- Holds a folding quadcopter arm open or shut by dropping into a groove. 240,000 a year.
- Datum: hinge axis, on the track that the plunger slides on; x along the arm, z up.
- Grooves: one at each end of the fold, from 4.2 to 6.9 mm radius and 1.05 mm deep. Their flanks slope 35° at 6 mm radius and are 33° apart at the track. Each groove's middle lies 4° past the arm's stop.
- Spring: 3.2 mm across, at x = 6, 7.3 mm long when free, 15 N/mm. Its upper end is at z = 7.8 once it has pushed the arm up through its play.
- Pocket in the arm: 3.7 mm wide, x = 4.25 to 11.5, both at z = 0.5; its walls close in by 0.6° toward the top. A wall from x = 7.7 to 8.6 comes down to z = 3.9.
- A cover's edge at x = 10.35, top at z = 1.45, must keep the plunger in.
- The motor twists the arm with up to 0.041 N·m; the detent must hold that without friction.
- Greased, dusty surroundings, 0 to 40 °C.

It slides in ABS under spring load, so it is moulded in acetal, which runs well against ABS with a little grease.

The nose is a wedge with flanks at the groove's 35°, 25° wide at the track. With the arm on its stop one flank bears over its full 0.7 mm depth and keeps pressing the arm home. The spring stands directly over the nose, on a foot at z = 1.5, and gives about 15 N: 15 × tan 35° × 6 mm = 0.063 N·m, half as much again as the motor's twist. The flank sees 18 N on 2.9 mm², about 6 MPa.

The twist also tries to tip the plunger. A guide 2.6 mm thick rises behind the spring to z = 6.6 and takes that load with 0.1 mm play a side. Its heel overhangs the cover's edge, with at least 0.35 mm of travel left below the seated position.

The mould parts down the middle, so both flanks are free of flash.

The part in CadQuery (millimetres):

```python
"""Detent plunger. The spring stands on its foot, over the nose; the tall guide behind it takes the side load.

The track, z = 0 in the brief, is at z = 29 here.
"""

import math
import cadquery as cq

RIB_DRAFT = 0.6  # degrees
PLAY = 0.15  # a side, between mouldings that move
LEAD_IN = 0.4
SEAM_Z = 29  # the track that the nose slides on
SLOT_Z = 38
ARM_Z = (SEAM_Z + PLAY, SLOT_Z - PLAY)
POST_D = 6
DETENT_AT, DETENT_LIFT, DETENT_FLANK = 6, 0.7, 35  # the flank's slope is taken at that radius
DETENT_TIP, DETENT_R = 3, (4.35, 6.75)  # half the nose's flat in degrees, and its two ends
DETENT_DROP = 0.5
PLUNGER_W = 3.5
PLUNGER_Z = (SEAM_Z + 0.5, SEAM_Z + 1.5, SEAM_Z + 6.6)
PLUNGER_GUIDE, PLUNGER_HEEL = (8.8, 11.4), 1.2  # along the arm; the heel lies over the cover, which keeps plunger and spring in
SPRING_D = 3.2
COVER_T = 1.3


def tan(degrees):
    return math.tan(math.radians(degrees))


def polar(radius, degrees):
    return (radius * math.cos(math.radians(degrees)), radius * math.sin(math.radians(degrees)))


def ring_piece(radii, half, z):
    """The outline of a piece of a ring about the z axis, half degrees to each side of the x axis."""
    inner, outer = radii
    return (
        cq.Workplane("XY", origin=(0, 0, z))
        .moveTo(*polar(outer, -half))
        .threePointArc((outer, 0), polar(outer, half))
        .lineTo(*polar(inner, half))
        .threePointArc((inner, 0), polar(inner, -half))
        .close()
        .val()
    )


def detent_wedge(radii, z0, z1):
    """The detent's nose. The flanks wind about the hinge, so they bear along their whole length."""
    def half(z):
        return DETENT_TIP + math.degrees((z - SEAM_Z + DETENT_LIFT) / (DETENT_AT * tan(DETENT_FLANK)))

    return cq.Solid.makeLoft([ring_piece(radii, half(z), z) for z in (z0, z1)], True)


(under, seat, top), (front, back), toe = PLUNGER_Z, PLUNGER_GUIDE, DETENT_R[0]
heel, knee, lean = ARM_Z[0] + COVER_T + DETENT_DROP, DETENT_AT + SPRING_D / 2 + 0.2, (top - under) * tan(RIB_DRAFT)

drafted = (
    cq.Workplane("XY", origin=((toe + back + 1) / 2, 0, SEAM_Z - 1))
    .rect(back + 1 - toe, PLUNGER_W + 0.03)
    .workplane(offset=top - SEAM_Z + 1)
    .rect(back + 1 - toe, PLUNGER_W - 2 * lean)
    .loft(ruled=True)
)

plunger = (
    cq.Workplane("XZ")
    .polyline([
        (toe, under), (back - PLUNGER_HEEL, under), (back - PLUNGER_HEEL, heel), (back, heel),
        (back - lean, top - LEAD_IN), (back - lean - LEAD_IN, top),
        (front + LEAD_IN, top), (front, top - LEAD_IN), (front, seat + 1.4),
        (knee, seat + 1.4), (knee, seat), (toe, seat),
    ])
    .close()
    .extrude(PLUNGER_W, both=True)
    .union(cq.Workplane(obj=detent_wedge((POST_D / 2, DETENT_R[1]), SEAM_Z - DETENT_LIFT, under)))
    .intersect(drafted)
)

result = plunger
```
